Two places on each laser marker need a clamp that holds a corrugated conduit to a flat wall and squeezes a rubber seal there against dust. That makes 800 a year, indoors, in workshop smoke.

Take z from the wall outwards. The wall has a Ø40 hole and four M3 threads on a 56 mm square round it. The seal comes in two halves. Together they form a disc Ø46 and 6 mm thick on the wall, then a sleeve round the conduit that tapers from Ø34 at the disc to Ø30.5 at z 24, where it ends. The disc should be pressed about 1 mm thinner, and the sleeve kept closed on the conduit over its whole length.

An optical isolator Ø30, already fixed to its fibre, has to pass through your part before the seal goes in.

The part needs a square foot, a hollow and a tapered neck, 800 times a year. One two-plate mould makes all of that in a shot, so I choose PA6, parted at the seat.

The foot is 66 mm square and 8 mm high. Its recess is 5 mm deep, so tightening the screws presses the 6 mm disc by 1 mm, or 17%, and then the foot's rim meets the wall and limits the squeeze. The bore tapers from 34 mm at the recess to 30.5 mm at the tip. It wedges the two sleeve halves onto the conduit, still passes the Ø30 isolator, and gives the core its draft.

Walls are kept even: 3 mm in the foot and about 2.3 mm round the neck. The recess leaves solid bosses round the four screw holes, so the screws press on full height. The holes taper from 3.7 to 3.4 mm, and the foot's sides have 2° of draft.

The part in CadQuery (millimetres):

```python
"""Gland."""

import cadquery as cq

CLEAR = {3: 3.4, 4: 4.5, 5: 5.5, 6: 6.6}


def grid(dx, dy, x=0, y=0):
    """Four points, dx by dy apart about x, y."""
    return [(x + i * dx / 2, y + j * dy / 2) for i, j in ((-1, -1), (1, -1), (1, 1), (-1, 1))]


GLAND_S, GLAND_T, GLAND_PITCH, GLAND_H, GLAND_ROOT_D, GLAND_TIP_D = 66, 8, 56, 24, 38, 35
GLAND_WALL, GLAND_RECESS, GLAND_BOSS, GLAND_FILLET = 3, 5, 3.8, 1
GLAND_BORES = (34, 30.5)  # at the root and the tip; the isolator passes


def gland_room():
    """The gland's hollow, with its bore and screw holes."""
    recess = (
        cq.Sketch()
        .rect(GLAND_S - 2 * GLAND_WALL, GLAND_S - 2 * GLAND_WALL)
        .parray((GLAND_PITCH + 1) / 2**0.5, 45, 360, 4)
        .circle(GLAND_BOSS, mode="s")
        .reset()
        .vertices()
        .fillet(1.5 * GLAND_FILLET)
    )
    bore = cq.Solid.makeCone(
        GLAND_BORES[0] / 2,
        GLAND_BORES[1] / 2,
        GLAND_H - GLAND_RECESS,
        pnt=cq.Vector(0, 0, GLAND_RECESS),
    )
    screw = cq.Solid.makeCone(CLEAR[3] / 2 + 0.15, CLEAR[3] / 2, GLAND_T)
    screws = (
        cq.Workplane("XY")
        .pushPoints(grid(GLAND_PITCH, GLAND_PITCH))
        .eachpoint(lambda loc: screw.moved(loc))
    )
    return (
        cq.Workplane("XY")
        .placeSketch(recess)
        .extrude(GLAND_RECESS, taper=2)
        .faces(">Z")
        .edges()
        .fillet(GLAND_FILLET)
        .union(cq.Workplane(obj=bore))
        .union(screws)
    )


plate = cq.Sketch().rect(GLAND_S, GLAND_S).vertices().fillet(3)
neck = cq.Solid.makeCone(
    GLAND_ROOT_D / 2, GLAND_TIP_D / 2, GLAND_H - GLAND_T, pnt=cq.Vector(0, 0, GLAND_T)
)

gland = (
    cq.Workplane("XY")
    .placeSketch(plate)
    .extrude(GLAND_T, taper=2)
    .union(cq.Workplane(obj=neck))
    .edges("%CIRCLE")
    .filter(lambda e: e.radius() > GLAND_T)
    .fillet(1.2)
    .cut(gland_room())
)

result = gland
```
